Design the rear shell of a two-handed radio controller. Origin: centre of its outer back face; z points to the front.

- Front shell: meets it at z = 12, on a two-lobed outline 88 x 56 mm.
- Circuit board: 1.6 mm thick, underside at z = 16.1, with 2.4 mm holes at x ±34, y ±18.5. It must be clamped against bosses in the front shell, which take 2.2 x 9.5 mm tapping screws with 4 mm heads.
- Battery holder: 53 x 24.6 mm, fixed under the board, reaching down to z = 3.6.
- Battery hatch: 68 x 29 x 3.4 mm, flush with the back. Two of the same screws at x ±30.5, y 0 hold it.
- Owners want to pin the controller to their models: 8 mm grid, 4.8 mm pins.
- It will be dropped on hard floors.
- 20,000 a year.

This shell holds everything together, so the four screws do two jobs. They pass up through tubes that end at z = 16.1, clamp the board and close the case. The heads sit in 4.4 mm wells with 3 mm of plastic above them, which leaves about 4.9 mm of thread in the front's bosses.

ABS at 1.6 mm takes drops and moulds quickly. The walls draft from the split, and the outer edge is chamfered.

The hatch lies in a seat 3.4 mm deep with 0.2 mm of play all round. A ledge 1.6 mm thick carries it. The ledge has a 54 x 25.6 mm window, because the battery holder reaches down into its thickness. Two bosses with 1.7 mm pilot holes take the hatch's screws beyond the holder's ends.

For pinning, a five-hole beam is moulded on each side, 48 mm from the centre. It is a standard beam section, so the system's pins snap in, and a web joins it to the wall.

CAD program (CadQuery, mm):

```python
"""Handset back. A beam on each side, four tubes whose screws clamp the board to the front, and a sunk seat for the hatch."""

import math
import cadquery as cq

GRID = 8.0
BEAM_W = 7.4
BEAM_T = 7.8
HOLE_D, RECESS_D, RECESS_DEEP = 4.9, 6.2, 0.8  # pin hole and its counterbore
LAND = BEAM_T / 2 - RECESS_DEEP  # from the middle of a hole to the floor of its counterbore
DRAFT = 0.6
SLOPE = math.tan(math.radians(DRAFT))
PIT_DEEP = 2.0
BOX_BOSS_D = 4.6
BOX_PILOT = 1.7
BOX_PILOT_DEEP = 8.0
BOARD_HOLE = 2.4
HANDSET_QUARTER = [(44.0, 19.0), (35.0, 28.0), (13.0, 28.0), (9.0, 24.5)]  # of its outline
HANDSET_SPLIT = 12.0
HANDSET_SKIN = 1.6
HANDSET_EAR_X = 48.0
HANDSET_CORNER_R, HANDSET_BEVEL = 3.0, 0.8
KEY_PLAY = 0.2
HANDSET_BOARD_Z = 16.1
HANDSET_SCREW, SCREW_SEAT, SCREW_TUBE_R, SCREW_WELL_R = (34.0, 18.5), 3.0, 3.6, 2.2
HATCH_L, HATCH_W, HATCH_T, HATCH_R, HATCH_SCREW_X = 68.0, 29.0, 3.4, 3.0, 30.5  # over the cells
HOLDER_L = 53.0
HOLDER_W = 24.6


def cells(xs, ys):
    return [(x, y) for x in xs for y in ys]


def turned(profile):
    """A solid of revolution about z from (radius, z) points."""
    return cq.Workplane("XZ").polyline(profile).close().revolve(360, (0, 0), (0, 1))


def cone(radius, root, tip, widen=False):
    """A round post that has the radius at z = root, and narrows (or widens) by the draft toward z = tip."""
    return turned([(0, root), (radius, root), (radius + SLOPE * abs(tip - root) * (1 if widen else -1), tip), (0, tip)])


def pin_hole():
    end = GRID / 2
    half = [(HOLE_D / 2 + SLOPE * LAND, LAND), (RECESS_D / 2, LAND), (RECESS_D / 2 + SLOPE * (end - LAND), end), (0, end)]
    return turned([(r, -z) for r, z in half[::-1]] + [(HOLE_D / 2, 0)] + half)


def pits(n, up):
    """The core-outs between the holes of a beam, in its upper or lower face."""
    mouths = cq.Workplane("XY", origin=(0, 0, up * BEAM_T / 2))
    for i in range(n - 1):
        x = GRID * (i - (n - 2) / 2)
        for side in (1, -1):
            mouths = mouths.polyline([(x - 1.0, side * 2.5), (x, side * 0.8), (x + 1.0, side * 2.5)]).close()
    return mouths.extrude(-up * PIT_DEEP, taper=DRAFT)


def liftarm(n):
    """A beam along x, centred: drafted from its middle plane, with holes and core-outs between them."""
    upper, lower = (
        cq.Workplane("XY").slot2D(GRID * (n - 1) + BEAM_W, BEAM_W).extrude(up * BEAM_T / 2, taper=DRAFT)
        for up in (1, -1)
    )
    beam = upper.union(lower)
    for i in range(n):
        beam = beam.cut(pin_hole().translate((GRID * (i - (n - 1) / 2), 0, 0)))
    return beam.cut(pits(n, 1)).cut(pits(n, -1))


def rounded_box(long, wide, radius, root, tip):
    outline = cq.Sketch().rect(long, wide).vertices().fillet(radius)
    return cq.Workplane("XY", origin=(0, 0, root)).placeSketch(outline).extrude(tip - root, taper=DRAFT)


def quartered(quarter):
    """The corners of an outline that mirrors about both axes, from those in the first quarter."""
    half = quarter + [(-x, y) for x, y in quarter[::-1]]
    return half + [(-x, -y) for x, y in half]


HANDSET_SCREWS = cells(*((-v, v) for v in HANDSET_SCREW))


def handset_body(inset, tip):
    """The handset's outline, so much smaller, from the split to z = tip."""
    outline = cq.Wire.makePolygon([cq.Vector(x, y, HANDSET_SPLIT) for x, y in quartered(HANDSET_QUARTER)], close=True)
    outline = outline.fillet2D(HANDSET_CORNER_R, outline.Vertices())
    body = cq.Workplane("XY").newObject([outline]).toPending()
    if inset:
        body = body.offset2D(-inset)
    return body.extrude(tip - HANDSET_SPLIT, taper=DRAFT)


def hatch_seat(grow, tip):
    return rounded_box(HATCH_L + 2 * grow, HATCH_W + 2 * grow, HATCH_R + grow, 0, tip)


ledge, wide = HATCH_T + HANDSET_SKIN, HANDSET_QUARTER[0][0]
part = handset_body(0, 0).faces("<Z").edges().chamfer(HANDSET_BEVEL)
part = part.cut(handset_body(HANDSET_SKIN, HANDSET_SKIN))

ear = liftarm(5).rotate((0, 0, 0), (0, 0, 1), 90)
inner, outer = wide - 1, HANDSET_EAR_X - 3.3
for side in (1, -1):
    part = part.union(ear.translate((side * HANDSET_EAR_X, 0, HANDSET_SPLIT)))
    web = (
        cq.Workplane("XY", origin=(side * (inner + outer) / 2, 0, HANDSET_SPLIT))
        .rect(outer - inner, 4 * GRID)
        .extrude(-3, taper=DRAFT)
    )
    part = part.union(web)

part = part.union(
    rounded_box(HATCH_L + 2 * (KEY_PLAY + HANDSET_SKIN), HATCH_W + 2 * (KEY_PLAY + HANDSET_SKIN), HATCH_R, HANDSET_SKIN, ledge)
)

tube = cone(SCREW_TUBE_R, HANDSET_BOARD_Z, HANDSET_SKIN, widen=True)
well = cone(SCREW_WELL_R, HANDSET_BOARD_Z - SCREW_SEAT, 0, widen=True)
screw_hole = cone(BOARD_HOLE / 2, HANDSET_BOARD_Z - SCREW_SEAT, HANDSET_BOARD_Z, widen=True)
for x, y in HANDSET_SCREWS:
    part = part.union(tube.translate((x, y, 0)))
    part = part.cut(well.translate((x, y, 0))).cut(screw_hole.translate((x, y, 0)))

boss = cone(BOX_BOSS_D / 2, HATCH_T + BOX_PILOT_DEEP + HANDSET_SKIN, ledge, widen=True)
pilot = cone(BOX_PILOT / 2, HATCH_T, HATCH_T + BOX_PILOT_DEEP + 0.4)
for x in (-HATCH_SCREW_X, HATCH_SCREW_X):
    part = part.union(boss.translate((x, 0, 0))).cut(pilot.translate((x, 0, 0)))

part = part.cut(hatch_seat(KEY_PLAY, HATCH_T))
part = part.cut(
    cq.Workplane("XY", origin=(0, 0, HATCH_T)).box(HOLDER_L + 1, HOLDER_W + 1, HANDSET_SKIN, centered=(True, True, False))
)

result = part
```
